- Closes the top of one pole's arc chamber in a circuit breaker, lets the gas out upward and holds down a pad of wire cloth.
- Datum: the pole's middle line, and the front wall of the lid's pocket in the body, at the pocket's mouth.
- Pocket: 58.4 wide at its mouth and 57.8 at its floor, 9 mm below; open at the rear, where the body ends 93 mm from the front wall. The front wall leans in too, by 0.3 mm at the floor.
- Pad: 55.4 wide, from 11.3 to 79.7 mm; its top is level with the pocket's floor.
- Four M4 threads in the floor, 16 mm either side of the middle, at 5 and 86.5 mm.
- Load: 3 bar of hot gas for some milliseconds, from below.
- It must insulate, stand brief flame and keep fingers out.
- 12,000 a year.

Hot gas and live parts below rule out metal and ordinary thermoplastics, so the lid is compression-moulded from SMC. It measures 57.2 x 92.4 x 10 mm, which leaves 0.3 mm of play at each side and at the front on the pocket's floor; toward the mouth the two tapers open the gap to nearly 0.8 mm. A lid as wide as the floor has no play there: moulded only 0.2 mm too wide, it wedges about 3 mm above its seat. The play raises the stress below by 2%.

Ten slots of 5 x 28 mm, in two rows, vent the gas; at their narrow upper end they leave about 1250 mm². No finger enters them. They run front to rear, so the bars between them span from the front screws to the rear ones.

Those bars and the two edges add up to 32.2 mm of width. At 1 bar the bending moment is about 4.6 N m, and 4600 / (32.2 x 10² / 6) = 8.6 MPa; at 3 bar it is 26 MPa. Outside and slots have 1 degree of draft, and blades on the core form the slots.

CAD program (FreeCAD, mm):

```python
"""Chute lid. A grating whose bars span from screw to screw: 8.6 MPa for each bar of the arc's pressure.

x = 0 is the pole's middle line, y = 93 the pocket's front wall at its mouth, and z = 0 the pocket's floor; z runs up.
"""

import math

import FreeCAD as App
import Part
from FreeCAD import Vector

DRAFT = 0.6
SIDES = (-1, 1)
POLE_PITCH = 70
POLES = (-POLE_PITCH, 0, POLE_PITCH)
BACK = 186
# 0.3 of play at each side and at the front, on the pocket's floor
LID_HALF = 28.6
LID_FRONT = 93.6
LID_T = 10
LID_SCREWS = [(x + s * 16, y) for x in POLES for s in SIDES for y in (98, 179.5)]
VENT_PITCH = 9
LID_SLOTS, LID_SLOT = [(k * VENT_PITCH, y) for k in range(-2, 3) for y in (122.5, 154.5)], (5, 28)


def oblong(x0, x1, y0, y1, r, z=0):
    """A rectangular wire with rounded corners, at height z."""
    up = Vector(0, 0, 1)
    return Part.Wire([
        Part.makeLine(Vector(x0 + r, y0, z), Vector(x1 - r, y0, z)),
        Part.makeCircle(r, Vector(x1 - r, y0 + r, z), up, 270, 360),
        Part.makeLine(Vector(x1, y0 + r, z), Vector(x1, y1 - r, z)),
        Part.makeCircle(r, Vector(x1 - r, y1 - r, z), up, 0, 90),
        Part.makeLine(Vector(x1 - r, y1, z), Vector(x0 + r, y1, z)),
        Part.makeCircle(r, Vector(x0 + r, y1 - r, z), up, 90, 180),
        Part.makeLine(Vector(x0, y1 - r, z), Vector(x0, y0 + r, z)),
        Part.makeCircle(r, Vector(x0 + r, y0 + r, z), up, 180, 270),
    ])


def prism(x0, x1, y0, y1, r, depth, draft):
    """A rounded block up from z = 0; with draft it narrows on the way."""
    d = depth * math.tan(math.radians(draft))
    bottom = oblong(x0, x1, y0, y1, r)
    top = oblong(x0 + d, x1 - d, y0 + d, y1 - d, r - d, depth)
    return Part.makeLoft([bottom, top], True, True)


screws = [p for p in LID_SCREWS if abs(p[0]) < LID_HALF]
lid = prism(-LID_HALF, LID_HALF, LID_FRONT, BACK, 2, LID_T, 1)

w, h = LID_SLOT
cuts = [prism(x - w / 2, x + w / 2, y - h / 2, y + h / 2, 2, LID_T, 1) for x, y in LID_SLOTS]

# The screw holes narrow downwards
screw_r = 4.6 / 2
screw_r_bottom = screw_r - LID_T * math.tan(math.radians(DRAFT))
cuts += [Part.makeCone(screw_r_bottom, screw_r, LID_T, Vector(x, y, 0)) for x, y in screws]

result = lid.cut(cuts)
Part.show(result)
```
